- The bearing housing of a sprung wheel arm, which rocks about 2.5° each way on a fixed 12 mm pin.
- Datum: inboard face of the arm, z outboard. The arm is aluminium, 23 mm thick, with a 25 mm bore.
- The pin is held by lugs whose inner faces lie at z −10 and z 74.
- Two bronze bushes, 12 × 16 mm, 16 long with 2 mm flanges, take load and thrust.
- The wheel's tread is centred at z 54. It is pressed down with 640 N and pulls or brakes with up to 370 N. One bush sees about 600 N.
- Floor dust; no service planned.
- 400 a year.

The wheel's force lies 31 mm outboard of the arm, so bushes inside the arm alone would be levered over. I let the hub run on to z 71.5, which puts the tread's centre between the two bushes. Each then carries at most 600 / (12 × 16) = 3.1 MPa.

The hub is turned from free-cutting steel and blackened. One 16 mm bore is reamed straight through, so both bushes lie in line. With their flanges on its ends it fills the gap between the lugs with 0.5 mm of play at each side.

The 25 mm seat is 0.06 mm oversize for a press fit in the aluminium. A nose of 24.8 mm starts it square, and a 30 mm shoulder stops it against the arm's outer face.

CAD program (FreeCAD, mm):

```python
"""Pivot hub."""

import math
import FreeCAD as App
import Part
from FreeCAD import Vector

SPIGOT_PLAY = 0.1
LEAD_IN = 0.5
ARM_T = 23
PIVOT_L = 100
BUSH_D = 16
BUSH_RIM_T = 2
LUG_T = 8
LUG_PLAY = 0.5
LUG_FROM = -18
HUB_D, HUB_SEAT, HUB_PRESS = 30, 25, 0.06  # the wheel's track lies between the hub's two bushes
HUB_FROM, HUB_TO = LUG_FROM + LUG_T + LUG_PLAY + BUSH_RIM_T, LUG_FROM + PIVOT_L - LUG_T - LUG_PLAY - BUSH_RIM_T


def chamfered(*corners):
    """A turned outline as (diameter, z) points; a third number on a corner is its chamfer."""
    points = []
    for k, (d, z, *c) in enumerate(corners):
        for other in (corners[k - 1], corners[(k + 1) % len(corners)]) if c else ():
            share = c[0] / math.hypot((other[0] - d) / 2, other[1] - z)
            points.append((d + (other[0] - d) * share, z + (other[1] - z) * share))
        points += [] if c else [(d, z)]
    return points


def half_section(points):
    corners = [Vector(d / 2, 0, z) for d, z in points]
    return Part.Face(Part.makePolygon(corners + corners[:1]))


def pivot_hub_outline():
    c, seat, nose = LEAD_IN, HUB_SEAT + HUB_PRESS, HUB_SEAT - 2 * SPIGOT_PLAY
    return chamfered((BUSH_D, HUB_FROM, c), (nose, HUB_FROM, c), (nose, -1), (seat, 0), (seat, ARM_T), (HUB_D, ARM_T), (HUB_D, HUB_TO, c), (BUSH_D, HUB_TO, c))


points = pivot_hub_outline()

result = half_section(points).revolve(Vector(0, 0, 0), Vector(0, 0, 1), 360)
Part.show(result)
```
